- Closes the plain end of a long, open-topped machine base and helps to keep the frame square.
- Datum: the base's middle plane and the floor. All frame ends lie in one flat plane.
- Three lengthwise tubes, 80 mm square, end here open: one on the middle plane, two centred 540 mm either side. They span 690 to 770 mm in height.
- Below the outer two stand posts of the same width. Cross members between the posts span 80 to 160 mm and 610 to 690 mm.
- The base's side skins have their outer faces 583 mm from the middle plane.
- Load: about 3 kN sideways, half of what boards push against the base.
- Wood dust; feet are levelled underneath.
- Quantity: 60 a year.

One flat sheet can do three jobs here: skin, shear panel and end caps. It is 3 mm S235, laser cut, welded to the frame and painted with it.

The sheet is 1,166 mm wide, so it covers the edges of both side skins. It starts 10 mm above the floor, which leaves room for levelling. Between the long tubes the top edge drops to 690 mm, level with the upper cross member, and the base stays open there. What remains are three ears up to 770 mm that close the tube ends against dust, with no separate caps to cut and weld.

As a shear panel it is barely loaded: 3,000 N / (1,166 × 3 mm²) = 0.9 MPa. The inner corners of the two cut-outs have a 2 mm radius. The six upper corners of the ears are rounded to 8 mm, like the tubes' own corners, so the tube ends stay covered. The outer two stand 3 mm proud of the tubes at hip height, where a square corner could cut someone.

The part in CadQuery (millimetres):

```python
"""End wall. Its three ears close the long tubes.

Drawn lying flat: x runs across from the base's middle plane, y is the height above the floor.
"""

import cadquery as cq

BASE_W = 1160
BASE_H = 770
TUBE = 80
TUBE_R = 8  # the tubes' outer corners
SIDE_Y = (BASE_W - TUBE) / 2
WALL_T = 3
WALL_Z0 = 10
SKIN_Y = BASE_W / 2 + WALL_T
BOTH = (-1, 1)

notches = (
    cq.Workplane("XY")
    .pushPoints([(s * SIDE_Y / 2, BASE_H) for s in BOTH])
    .rect(SIDE_Y - TUBE, 2 * TUBE)
    .extrude(WALL_T)
    .edges("|Z")
    .fillet(2)
)

wall = (
    cq.Workplane("XY", origin=(0, WALL_Z0, 0))
    .box(2 * SKIN_Y, BASE_H - WALL_Z0, WALL_T, centered=(True, False, False))
    .cut(notches)
    .edges("|Z")
    .edges(">Y")
    .fillet(TUBE_R)  # upper corners of the ears, at hip height
)

result = wall
```
